Six of these per drone, 600 a year, carry the arms between the hub and the folding joint. Measure from the tube's outer end, which stands on the floor of the joint's socket.

The socket has a 40 mm bore, 48 mm deep. M3 screws enter the tube from above at 18 and 36 mm, and from both sides at 30 mm. The hub clamps the tube in a 40 mm bore from 219 to 259 mm, and a 5 mm dowel enters from above at 252 mm. The hub's pocket ends at 280 mm.

Up to two sets of motor leads, each two of 4 mm and one of 3 mm, run inside. Thrust bends the tube upward: 152 N m at the clamp's mouth and 112 N m at the socket's mouth. Salty spray gets everywhere, and both neighbours are anodised aluminium.

Bending sets the section, and together with salt the material. Carbon would be stiffer but corrodes scratched aluminium beside it, so I use glass-cloth epoxy tube, sawn to 278 mm and drilled with carbide tools.

It is ground to 39.9 mm, which fits both 40 mm bores before they are clamped. With a 36 mm inside its section modulus is 2,100 mm³, so 152 N m gives 72 MPa at the clamp's mouth. That is too much for cotton-cloth phenolic, which breaks at some 60 to 80 MPa in tension, and a margin of 1.5 asks for 108 MPa. Glass-cloth epoxy bears over 200 MPa, 2.8 times the load, and doesn't corrode aluminium either. At some 120 g the tube is about 30 g heavier than in phenolic. The leads have ample room.

The dowel hole is 5.05 mm and lies deep in the clamp, where most of the moment has already gone. The screw holes are 3.2 mm. The one nearest the socket's mouth still sees about 84 N m, or 40 MPa, and up to three times that at its edge. It is on top, where thrust compresses the wall. A static test must prove both places.

The part in FreeCAD (millimetres):

```python
"""Inner arm tube of glass-cloth epoxy, along z from its hub end at z = 0 to its outer end at z = 278, with its top toward +x."""

import FreeCAD as App
import Part
from FreeCAD import Vector

FOLD_R = 370
ARM_D, ARM_WALL, ARM_ROOT_R = 40, 2, 78
TUBE_PLAY = 0.1
ROOT_PIN_R = 104
ROOT_PIN_D = 5
SOCKET_FLOOR = 14
TOP_SCREWS_X, SIDE_SCREW_X = (32, 50), 44


def bore(at, along, d, depth):
    return Part.makeCylinder(d / 2, depth, at, along)


def cut_tube(d, wall, length, bores):
    outer = Part.makeCylinder(d / 2, length)
    inner = Part.makeCylinder(d / 2 - wall, length)
    return outer.cut(inner).cut(bores)


ARM_PIN_D = 3.2


def socket_pins(at, way):
    """The four radial screws of a fold socket, in a tube that lies along z with its top toward x."""
    return ([bore(Vector(ARM_D / 2, 0, at + way * x), Vector(-1, 0, 0), ARM_PIN_D, ARM_WALL + 1) for x in TOP_SCREWS_X]
            + [bore(Vector(0, s * ARM_D / 2, at + way * SIDE_SCREW_X), Vector(0, -s, 0), ARM_PIN_D, ARM_WALL + 1) for s in (-1, 1)])


INNER_TUBE_L = FOLD_R - SOCKET_FLOOR - ARM_ROOT_R
INNER_TUBE_BORES = socket_pins(FOLD_R - ARM_ROOT_R, -1) + [
    bore(Vector(ARM_D / 2, 0, ROOT_PIN_R - ARM_ROOT_R), Vector(-1, 0, 0), ROOT_PIN_D + 0.05, ARM_WALL + 1)]

result = cut_tube(ARM_D - TUBE_PLAY, ARM_WALL - TUBE_PLAY / 2, INNER_TUBE_L, INNER_TUBE_BORES)
Part.show(result)
```
